A pipe-turning machine stands on four screws that level its base on a rough floor. Heights are from the seat in the floor plate on which the screw's tip stands.

- Runs in an M20 x 2.5 thread in the base, from 49.7 to 79.7 mm at mid setting. The base must go 10 mm up or down from there.
- Carries 5 kN down.
- At the two rear feet an M8 screw ties the machine to the floor plate along the same axis, against 1 kN of lift. It clamps from above through a 23 mm washer, and needs 2.5 mm of play all round so the base can be turned.
- Turned from above with a socket, through a 42 mm hole 157 mm up.
- A locknut goes on from below.
- Damp, dusty workshop floor.
- 160 a year, all alike.

The tie-down and the levelling share one axis, so the screw is hollow. A 13 mm bore leaves 2.5 mm round an M8.

That leaves about 2 mm of wall under the M20 thread: π/4 x (16.9² − 13²) = 92 mm², or 54 MPa at 5 kN. C45 carries this easily. The rear screws carry more: the M8 presses them from head to tip, and with the base turned it stands up to 2.5 mm off their axis, so it bends them too. An M8 of class 8.8, tightened to the usual 25 N m, pulls with about 17 kN. The relief has only π/4 x (16.4² − 13²) = 78.5 mm² and a section modulus of 262 mm³, so it would see 217 MPa of pressure and 17,000 x 2.5 / 262 = 162 MPa of bending, 379 MPa in all. Normalised C45 yields at about 305 MPa. So the M8 must be tightened to 10 N m and no more. That gives about 7 kN, still seven times the lift, and 89 + 67 = 156 MPa in the relief. Under the thread, with the 5 kN and a modulus of 308 mm³, it makes 12,000 / 92 + 7,000 x 2.5 / 308 = 187 MPa, which C45 holds.

It is turned from 23.8 mm hexagon bar, so the head needs no milling and its corners pass the 42 mm hole. The head is 10 mm high and gives the washer a flat seat. The thread runs to 92 mm; with the base 10 mm up, the female thread ends at 89.7. A 4 mm relief of 16.4 mm diameter lets the threading tool run out under the head. Overall length is 106 mm, which stays well below the access hole. The tip has a 1.5 mm chamfer to start the thread and the locknut. Zinc plating suits the damp floor.

The model, in FreeCAD:

```python
"""Levelling screw. Hollow: at the rear a screw goes through it into the floor plate, since that end can lift."""

import math

import FreeCAD as App
import Part
from FreeCAD import Vector

EDGE = 0.6  # lead-in chamfer on turned pieces
LEVEL_SCREW_L = 106
LEVEL_HEAD = 10
LEVEL_RELIEF = (16.4, 4)
LEVEL_BORE = 13  # 2.5 of play round the M8 hold-down screws lets the front feet swing 6 each way
HEAD_AF = 23.812


def stepped(outside, inside=(), edge=EDGE):
    """Half the section of a turned piece about Z. Each step is (diameter, z where it ends), from z = 0; outer corners are chamfered."""
    def stairs(steps):
        starts = [0] + [z for _, z in steps[:-1]]
        return [Vector(d / 2, 0, z) for (d, end), start in zip(steps, starts) for z in (start, end)]

    ring = stairs(outside) + stairs(inside or [(0, outside[-1][1])])[::-1]
    points = []
    for a, b, c in zip(ring[-1:] + ring[:-1], ring, ring[1:] + ring[:1]):
        back, on = a - b, c - b
        if b.x > 0 and back.cross(on).y > 0:
            size = min(edge, round(min(back.Length, on.Length) / 2.5, 1))
            points += [b + back.normalize() * size, b + on.normalize() * size]
        else:
            points.append(b)
    return Part.Face(Part.makePolygon(points + points[:1]))


neck = LEVEL_SCREW_L - LEVEL_HEAD
section = stepped([(20, neck - LEVEL_RELIEF[1]), (LEVEL_RELIEF[0], neck), (HEAD_AF * 1.17, LEVEL_SCREW_L)], edge=1.5)
screw = section.revolve(Vector(0, 0, 0), Vector(0, 0, 1), 360)

corner = HEAD_AF / 2 / math.cos(math.radians(30))
angles = [math.radians(60 * i) for i in range(6)]
points = [Vector(corner * math.cos(a), corner * math.sin(a), 0) for a in angles]
hexagon = Part.Face(Part.makePolygon(points + points[:1]))
screw = screw.common(hexagon.extrude(Vector(0, 0, LEVEL_SCREW_L)))
screw = screw.cut(Part.makeCylinder(LEVEL_BORE / 2, LEVEL_SCREW_L + 2, Vector(0, 0, -1)))

result = screw.removeSplitter()
Part.show(result)
```
